A field carrier's wheel motor sits in a hollow axle housing bolted to a plate. This part closes the motor between the two, holds its rear bearing and gives the parking brake a surface to grip.

Datum: the plate's face; positive towards the wheel.

- Plate: 150 mm bore; eight M12 screws on a 204 mm circle pass through into the housing.
- Housing: 226 mm outside, face at +8 mm, bore 180.05 mm with a 1 mm chamfer at its mouth.
- Bearing 25 × 52 × 15 mm, from −2 to +13 mm.
- Motor windings begin at +14 mm, outside a 126 mm circle. Rotor air gap 0.6 mm.
- Brake: 128 mm across, 23 N·m, its lined disc running at −4 mm; three M6 screws on a 112 mm circle.
- Brake and encoder leads pass at radius 65 mm.
- Wheel moment through the joint: 4.6 kN·m.
- 400 a year.

The brake lining needs an iron or steel surface to rub on. I make the whole shield of C45, so no separate friction plate is needed, and turn it from sawn bar.

It centres two ways. A 149.84 mm pilot, 4 mm high, sits in the plate, and a 179.95 mm spigot, 3 mm high, sits in the housing's bore. The spigot lines the bearing up with the motor and protects the 0.6 mm air gap. The housing's 1 mm chamfer and the spigot's own of 0.5 mm don't guide, so a 2 mm spigot would leave only 0.5 mm that does. At 3 mm, up to +11 mm, 1.5 mm guides, and the windings are still 3 mm away. The pilot's end face is the brake's track.

The flange is 8 mm thick and simply clamped. The wheel's moment adds 4 × 4.6 / (8 × 0.204) = 11 kN to the worst M12, well under a usual preload.

The bearing is wider than the flange, so its seat continues in a 72 mm hub up to +13 mm, inside the ring of windings. A 2 mm lip with a 44 mm opening stops the bearing. The M6 threads run through 15 mm of steel, and an 11 mm hole passes the leads.

CAD program (build123d, mm):

```python
"""End shield."""

import math
from collections import namedtuple
from build123d import *

BONDED = 0.015
LOCATED = 0.08
PITCH = {3: 0.5, 4: 0.7, 5: 0.8, 6: 1, 8: 1.25, 10: 1.5, 12: 1.75, 16: 2, 18: 1.5, 25: 1.5}  # M18 x 1.5 wheel bolts, M25 x 1.5 sockets
CLEAR = {3: 3.4, 4: 4.5, 5: 5.5, 6: 6.6, 8: 9, 10: 11, 12: 13.5, 16: 17.5, 18: 19}
REAMING = 0.3  # what a reamer takes off the diameter
UP = (0, 0, 1)
Holes = namedtuple("Holes", "at way d depth kind", defaults=["drill"])


def sin(angle):
    return math.sin(math.radians(angle))


def cos(angle):
    return math.cos(math.radians(angle))


def tan(angle):
    return math.tan(math.radians(angle))


def circle_of(diameter, count, z, start=0, centre=(0, 0)):
    """Points evenly spaced on a bolt circle."""
    return [(centre[0] + diameter / 2 * cos(start + 360 * k / count), centre[1] + diameter / 2 * sin(start + 360 * k / count), z) for k in range(count)]


def outline(corners):
    """A face through corners (x, y) or (x, y, radius)."""
    face = Face(Wire.make_polygon([c[:2] for c in corners]))
    for x, y, radius in (c for c in corners if len(c) > 2 and c[2]):
        face = face.fillet_2d(radius, [face.vertices().sort_by_distance((x, y, 0))[0]])
    return face if face.normal_at().Z > 0 else -face


def chamfered(profile):
    """A profile's points, with each corner (r, z, size) broken by that size."""
    points = []
    for k, (r, z, *size) in enumerate(profile):
        for r1, z1, *_ in (profile[k - 1], profile[(k + 1) % len(profile)]) if size else ():
            share = size[0] / math.hypot(r1 - r, z1 - z)
            points.append((r + (r1 - r) * share, z + (z1 - z) * share))
        if not size:
            points.append((r, z))
    return points


def turned(profile):
    """A solid of revolution about z."""
    with BuildPart() as body:
        with BuildSketch(Plane.XZ):
            add(outline(chamfered(profile)))
        revolve(axis=Axis.Z)
    return body.part


def core_hole(holes):
    """Diameter and full depth of the drill under a tap."""
    return round(holes.d - PITCH[holes.d] + 0.001, 1), holes.depth + 2 * PITCH[holes.d] * (holes.kind == "blind")


def drilled(*groups):
    """The room that groups of holes take."""
    rooms = []
    for holes in groups:
        profile = [(0, 0), (holes.d / 2, 0), (holes.d / 2, holes.depth), (0, holes.depth)]
        if holes.kind == "blind":
            d, depth = core_hole(holes)
            profile[3:] = [(d / 2, holes.depth), (d / 2, depth), (0, depth + d / 2 / tan(70))]
        if holes.kind == "pin":
            r, depth = (holes.d - REAMING) / 2, holes.depth + 0.5
            profile[3:] = [(r, holes.depth), (r, depth), (0, depth + r / tan(59))]
        if holes.kind == "point":
            profile[3] = (0, holes.depth + holes.d / 2 / tan(59))
        room = turned(profile)
        rooms += [Plane(point, z_dir=holes.way).location * room for point in holes.at]
    return rooms


def turned_and_drilled(profile, *holes):
    with BuildPart() as part:
        add(turned(profile))
        add(drilled(*holes), mode=Mode.SUBTRACT)
    return part.part


Bearing = namedtuple("Bearing", "bore outside width race")  # race: where the two rings meet
B6205 = Bearing(25, 52, 15, 33.6)
Motor = namedtuple("Motor", "outside gap bore low stack winding")  # a frameless motor; low: where its stack begins
Brake = namedtuple("Brake", "outside length circle screw")
SHIELD_PILOT = 150
SPINDLE_CIRCLE = 204
WHEEL_MOTOR = Motor(180, 124, 50, 25, 36, 11)
WHEEL_BRAKE = Brake(128, 48.4, 112, 6)
SPINDLE_D, SHIELD_T, SHIELD_BACK, SHIELD_FRONT = 226, 8, -4, 13
WHEEL_REAR_BEARING = SHIELD_FRONT - B6205.width
BORE = WHEEL_MOTOR.outside / 2 + 0.025  # the stator is bonded
WHEEL_SEAT = B6205.outside / 2 + BONDED
SPIGOT_END = SHIELD_T + 3  # the housing's chamfer of 1 and the spigot's own of 0.5 leave 1.5 that guides
SHIELD_OUTSIDE = [(SHIELD_PILOT / 2 - LOCATED, SHIELD_BACK, 0.5), (SHIELD_PILOT / 2 - LOCATED, 0), (SPINDLE_D / 2, 0, 0.5), (SPINDLE_D / 2, SHIELD_T, 0.5), (BORE - 0.05, SHIELD_T), (BORE - 0.05, SPIGOT_END, 0.5),
                  (36, SPIGOT_END), (36, SHIELD_FRONT, 0.5)]
SHIELD_INSIDE = [(WHEEL_SEAT, SHIELD_FRONT, 0.5), (WHEEL_SEAT, WHEEL_REAR_BEARING), (22, WHEEL_REAR_BEARING), (22, SHIELD_BACK)]
SHIELD_WAY = 65  # the leads of brake and encoder pass the shield here
SHIELD_HOLES = [Holes(circle_of(SPINDLE_CIRCLE, 8, 0, 22.5), UP, CLEAR[12], SHIELD_T), Holes(circle_of(WHEEL_BRAKE.circle, 3, SHIELD_BACK, 270), UP, 6, SPIGOT_END - SHIELD_BACK, "tap"),
                Holes([(0, SHIELD_WAY, SHIELD_BACK)], UP, 11, SPIGOT_END - SHIELD_BACK)]

result = turned_and_drilled(SHIELD_OUTSIDE + SHIELD_INSIDE, *SHIELD_HOLES)
```
